Sheet covers close the upper body of a mobile robot. Along each long side, their top edge needs something to be screwed to, under a 3 mm rim plate. Ten of these are needed a year.

Take as datum the line where the rim's underside meets the covers' inner face, and its middle.

- Cover screws, M5, 17 mm below the rim: at ±110 and ±230 mm for the side cover, and at ±255 mm for the ends of the front and rear covers. The sheet is 1.9 mm.
- Rim screws, M4 from above, 9 mm inward: at ±10 and ±205 mm.
- No access to the inside once the covers are on; they come off often.
- Room: corner pillars begin at ±278 mm, a switch bracket 28 mm below the rim, and nuts 30 mm inward.
- Load: cover weight and knocks.

Nobody can hold a nut behind the covers, so the threads must be in this part. That decides the wall. A bent sheet strip of 2 mm would give an M5 two and a half turns; a 6 mm wall gives seven and a half, which suits screws that are often undone.

Stock angle of 25 × 25 × 6 mm in 6063 has that wall in both legs and a square outer corner that sits under the rim and against the covers. It needs only sawing, drilling and tapping. Each 25 mm leg stays clear of the bracket below and the nuts inside.

I saw it 530 mm long. That reaches 10 mm past the last cover screws at ±255 mm and stops 13 mm short of the pillars. All ten threads go right through, six M5 in the hanging leg and four M4 in the top one. The hole pattern is symmetrical about the middle, so one part serves either side of the robot.

CAD program (OpenSCAD, mm):

```openscad
// Side angle.

$fn = 96;
eps = 0.01;

WIDTH = 400;
FRAME_X = WIDTH / 2 - 2;
UPPER_TOP = 316;
UPPER_SCREW_Z = 299;
POST_Y = 255;
SIDE_SCREW_Y = [110, 230];
ANGLE = 25;
ANGLE_WALL = 6;
SIDE_ANGLE_HALF = 265;
RIM_SCREWS = [[189, 205], [189, 10]];
SIDES = [1, -1];

// A thread at its major diameter, down from the face at z = 0.
module tap(m, depth) {
    translate([0, 0, -depth - eps])
        cylinder(d = m, h = depth + 2 * eps);
}

// Hangs under the rim plate: its corner is the x axis, its legs run to +y and -z.
module cover_angle(half_length, face_holes, top_holes) {
    difference() {
        rotate([90, 0, 90])
            linear_extrude(2 * half_length, center = true)
                polygon([
                    [0, 0], [0, -ANGLE], [ANGLE_WALL, -ANGLE],
                    [ANGLE_WALL, -ANGLE_WALL], [ANGLE, -ANGLE_WALL], [ANGLE, 0]
                ]);

        for (s = SIDES) {
            for (x = face_holes)
                translate([s * x, 0, UPPER_SCREW_Z - UPPER_TOP])
                    rotate([90, 0, 0])
                        tap(5, ANGLE_WALL);

            for (p = top_holes)
                translate([s * p[0], p[1], 0])
                    tap(4, ANGLE_WALL);
        }
    }
}

cover_angle(
    SIDE_ANGLE_HALF,
    concat(SIDE_SCREW_Y, [POST_Y]),
    [for (p = RIM_SCREWS) [p[1], FRAME_X - p[0]]]
);
```
